This piece joins a hollow drive shaft to the arm that swings a specimen. Datum is the shaft's end face on its axis; x right, y up, seen from the arm.

The shaft is 60 mm across with a 22 mm bore, through which hoses pass. It has six M8 threads on a 21 mm radius at 30, 90 degrees and so on, and a 6 mm pin at 0 degrees that stands out 11 mm.

The arm's flat back lies 14 mm in front, 88 mm high. It brings eight M6 screws on a 35 mm radius, from 22.5 degrees in steps of 45, and a 6 mm dowel hole at x = 80, y = 28.

The load is 4,500 N, 179 mm in front of the datum, with 138 N m of torque. The arm is heavy on its right, so users want to add balance weights.

The tower's skin is 22 mm behind the datum; a pump stands 184 mm from the axis. 15 a year.

The bending decides this joint: 4,500 N × 179 mm = 805 N m. To keep the shaft's face shut, the six M8 screws must clamp with about 95 kN; I count on 20 kN each, 120 kN. The screws are of class 12.9; class 8.8 ends at about 18 kN. Under each head 20 kN is about 290 MPa, too much for 6061, so the plate is milled from 7075.

The same clamping holds 0.15 × 120 kN × 21 mm = 378 N m by friction, well above the torque. The pins only set the angle.

The plate is 20 mm thick. The shaft enters a 60 mm seat, 6 mm deep, which centres it and leaves the 14 mm asked for. The M8 heads are sunk so that the arm lies flat, and the M6 threads go right through outside them.

It is 160 mm square and reaches further right, to x = 105, to hold the arm's dowel at x = 80. Above and below the arm, four spare M6 threads take balance weights. They lie at x = -25 and 45, so a weight centred on them would sit 10 mm right of the axis and add to the arm's pull. Each weight must therefore hang on a bar that reaches left, with the centre of mass of bar and weight left of the axis, and stay within 180 mm of the axis to pass the pump. The corners stay within 132 mm of the axis.

The model, in build123d:

```python
"""Hub plate. z = 0 is the face on which the arm lies; the datum, the shaft's end face, is at z = -14."""

import math
from collections import namedtuple
from build123d import *

Taper = namedtuple("Taper", "bore outside width cup_w shoulder")
LARGE_TAPER = Taper(60, 85, 17, 14, 76)
FRONT_JOURNAL = LARGE_TAPER.bore
SHAFT_BORE = 22
HUB_T = 20
HUB_LEFT = -55
HUB_RIGHT = 105
HUB_H = 160
HUB_SEAT = 6
HUB_HOLES = [(x, y) for x in (-25, 45) for y in (-60, 60)]
SHAFT_SCREW_R, SHAFT_SCREW_ANGLES, SHAFT_DOWEL_A = 21, range(30, 360, 60), 0
ARM_SCREW_R = 35
ARM_DOWEL = (80, 28)
ARM_SCREW_ANGLES = [22.5 + 45 * k for k in range(8)]
PITCH = {3: 0.5, 4: 0.7, 5: 0.8, 6: 1, 8: 1.25, 10: 1.5, 12: 1.75, 16: 2, 24: 3}
CLEAR = {3: 3.4, 4: 4.5, 5: 5.5, 6: 6.6, 8: 9, 10: 11, 12: 13.5}
CBORE = {4: (8, 4.4), 5: (9.5, 5.4), 6: (11, 6.5), 8: (14, 8.5), 10: (17, 10.5), 12: (20, 12.5)}
LEAD_IN = 0.5
UP = (0, 0, 1)
DOWN = (0, 0, -1)


def polar(r, angle):
    return r * math.cos(math.radians(angle)), r * math.sin(math.radians(angle))


def on(way, points):
    """Places at these points, their z pointing out of the face."""
    return [Plane(origin=p, z_dir=way).location for p in points]


def ring(way, r, angles, z=0):
    return on(way, [(*polar(r, a), z) for a in angles])


def eased(corners):
    """Edges (from, through or None, to) round corners (x, y), (x, y, chamfer) or (x, y, -radius)."""
    stops = []
    for a, b, c in zip([corners[-1], *corners], corners, [*corners[1:], corners[0]]):
        size, here = (b[2] if len(b) > 2 else 0), Vector(b[:2])
        u, v = (Vector(a[:2]) - here).normalized(), (Vector(c[:2]) - here).normalized()
        half = math.radians(u.get_angle(v)) / 2
        back = size if size >= 0 else -size / math.tan(half)
        through = here + (u + v).normalized() * -size * (1 / math.sin(half) - 1) if size < 0 else None
        stops.append((here + u * back, through, here + v * back))
    edges = [e for s, t in zip(stops, [*stops[1:], stops[0]]) for e in (s, (s[2], None, t[0]))]
    return [e for e in edges if (e[0] - e[2]).length > 1e-6]


def outline(corners, plane=Plane.XY):
    with BuildSketch(plane) as sketch:
        with BuildLine():
            for start, through, end in eased(corners):
                Line(start, end) if through is None else ThreePointArc(start, through, end)
        make_face()
    return sketch.sketch


def prism(corners, z0, z1, plane=Plane.XY, mode=Mode.ADD):
    extrude(outline(corners, plane.offset(z0)), z1 - z0, dir=plane.z_dir, mode=mode)


def oblong(x0, x1, y0, y1, r=0):
    return [(x0, y0, -r), (x1, y0, -r), (x1, y1, -r), (x0, y1, -r)]


Bore = namedtuple("Bore", "kind d depth through cbore mouth pitch", defaults=(False, None, 0, 0))


def sink(places, bore):
    """Cuts one kind of hole at each place. Threads are drawn at their major diameter, over a deeper core hole."""
    r, top, lead = bore.d / 2, bore.cbore[1] if bore.cbore else 0, max(bore.mouth - bore.d, 0) / 2
    wall = [(bore.cbore[0] / 2, 0), (bore.cbore[0] / 2, -top)] if bore.cbore else []
    wall += [(r + lead, -top), (r, -top - lead)] if lead else [(r, -top)]
    wall += [(r, -bore.depth)]
    if bore.kind == "tapped" and not bore.through:
        wall += [(r - bore.pitch / 2, -bore.depth), (r - bore.pitch / 2, -bore.depth - 2 * bore.pitch)]
    point = 0.3 * bore.d * (bore.kind == "drilled" and not bore.through)  # of a 118 degree drill
    section = Face(Wire.make_polygon([(x, 0, z) for x, z in [(0, 0), *wall, (0, wall[-1][1] - point)]]))
    cutter = Solid.revolve(section, 360, Axis.Z)
    add([cutter.moved(p) for p in places], mode=Mode.SUBTRACT)


def drilled(places, d, depth, through=False, cbore=None, mouth=0):
    sink(places, Bore("drilled", d, depth, through, cbore, mouth))


def cleared(places, size, depth, sunk=False):
    drilled(places, CLEAR[size], depth, True, CBORE[size] if sunk else None)


def reamed(places, d, depth, through=False, lead=LEAD_IN):
    sink(places, Bore("reamed", d, depth, through, None, d + 2 * lead))


def bored(places, d, depth, through=False, lead=LEAD_IN):
    sink(places, Bore("bored", d, depth, through, None, d + 2 * lead))


def tapped(places, size, depth, through=False, pitch=None, cbore=None):
    sink(places, Bore("tapped", size, depth, through, cbore, 0, pitch or PITCH[size]))


HUB_SCREWS = ring(UP, SHAFT_SCREW_R, SHAFT_SCREW_ANGLES)
HUB_DOWEL = ring(DOWN, SHAFT_SCREW_R, [SHAFT_DOWEL_A], HUB_SEAT - HUB_T)

with BuildPart() as plate:
    prism(oblong(HUB_LEFT, HUB_RIGHT, -HUB_H / 2, HUB_H / 2, 10), -HUB_T, 0)
    bored(on(DOWN, [(0, 0, -HUB_T)]), FRONT_JOURNAL, HUB_SEAT)
    drilled([Location()], SHAFT_BORE, HUB_T - HUB_SEAT, True)
    cleared(HUB_SCREWS, 8, HUB_T - HUB_SEAT, sunk=True)
    reamed(HUB_DOWEL, 6, HUB_T - HUB_SEAT, True)
    reamed([Pos(*ARM_DOWEL)], 6, 10)
    tapped(ring(UP, ARM_SCREW_R, ARM_SCREW_ANGLES), 6, HUB_T, True)
    tapped([Pos(*p) for p in HUB_HOLES], 6, HUB_T, True)  # for counterweights and fixtures

result = plate.part
```
